This is the lower jaw of a gripper that takes a steel strip by its tail. It slides under the strip, stops its end and takes the clamping force from above.

It hangs under a steel body 48 mm wide and 62 mm long. Measure from the body's front face and underside. The strip's lower face runs 7 mm below the underside, and the table is 13 mm below it. While it waits, the strip lies on 6 × 6 mm bars that run in the direction of travel. One is on your middle line and the next are 60 mm to each side. A fence comes as close as 53 mm to the middle line.

Hardened teeth press down 26 mm ahead of the body, in two patches 88 mm apart, with 2,830 N in all. No more than 80 mm of the strip may be covered. 60 a year.

There are only 6 mm between strip and table, so the blade ahead of the body is 5 mm thick and runs 1 mm above the table. It is 100 mm wide, to back both patches of teeth and still pass the fence.

A groove 18 mm wide and 8 mm deep lets the middle bar through. It cuts right through the thin blade and leaves two prongs of 41 mm. Each takes 1,415 N at 26 mm from its root: 36,800 / 171 = 215 MPa. The teeth press 14.5 mm outside the prong's own middle and twist it as well: 20,500 / 315 = 65 MPa of shear, which makes 243 MPa together. Mild steel yields at 235 MPa, so it is made of 450 HB wear steel, which also stands the sliding.

The front edge is 1 mm thick and rises over 28 mm, about 8°, to lift a drooping tail. The face is then smooth up to a 7 mm step that stops the strip, with 68 mm covered.

The blank is laser-cut, then milled. Four countersunk M6 screws hold it from below, with their heads sunk clear of the table.

CAD program (CadQuery, mm):

```python
"""Shovel. The lower jaw, smooth from its edge to the step that stops the strip; its origin is on its top face, on the middle line,
under the body's rear end: 62 mm behind the body's front face and level with its underside. The front edge points to -x."""

import cadquery as cq


def both(*values):
    """Each value on both sides of the middle."""
    return sorted(side * value for value in values for side in (-1, 1))


def grid(us, vs):
    return [(u, v) for u in us for v in vs]


CLEAR = {3: 3.4, 4: 4.5, 5: 5.5, 6: 6.6, 8: 9, 10: 11, 12: 13.5, 16: 17.5}
SINK_HEAD = 2.24  # ISO 10642, times the thread
LEAD_IN = 0.5
GRIP_L = 62
SHOVEL_TIP, SHOVEL_TAIL, SHOVEL_W, SHOVEL_T, SHOVEL_STEP = -130, 45, 100, 12, 7  # its sole runs 1 mm above the table, or rides on it
SHOVEL_RAMP, SHOVEL_EDGE, SHOVEL_HEEL = 28, 1, 5
SHOVEL_SCREWS, SHOVEL_GROOVE = grid([-52, -10], both(17)), (18, 8)  # the groove passes over the middle bar

sole, face = -SHOVEL_T, -SHOVEL_STEP
down = cq.Plane(origin=(0, 0, sole), xDir=(1, 0, 0), normal=(0, 0, -1))

piece = (
    cq.Workplane("XZ")
    .polyline([(SHOVEL_TIP, sole), (SHOVEL_TAIL - SHOVEL_HEEL, sole), (SHOVEL_TAIL, sole + SHOVEL_HEEL), (SHOVEL_TAIL, 0), (-GRIP_L, 0),
               (-GRIP_L, face), (SHOVEL_TIP + SHOVEL_RAMP, face), (SHOVEL_TIP, sole + SHOVEL_EDGE)])
    .close()
    .extrude(SHOVEL_W / 2, both=True)
)
groove = cq.Workplane("XY", origin=(0, 0, sole)).box(-2 * SHOVEL_TIP, *SHOVEL_GROOVE, centered=(True, True, False))

result = (
    piece.cut(groove)
    .copyWorkplane(cq.Workplane(down))
    .pushPoints(SHOVEL_SCREWS)
    .cskHole(CLEAR[6], SINK_HEAD * 6 + 2 * LEAD_IN, 90, depth=SHOVEL_T)
)
```
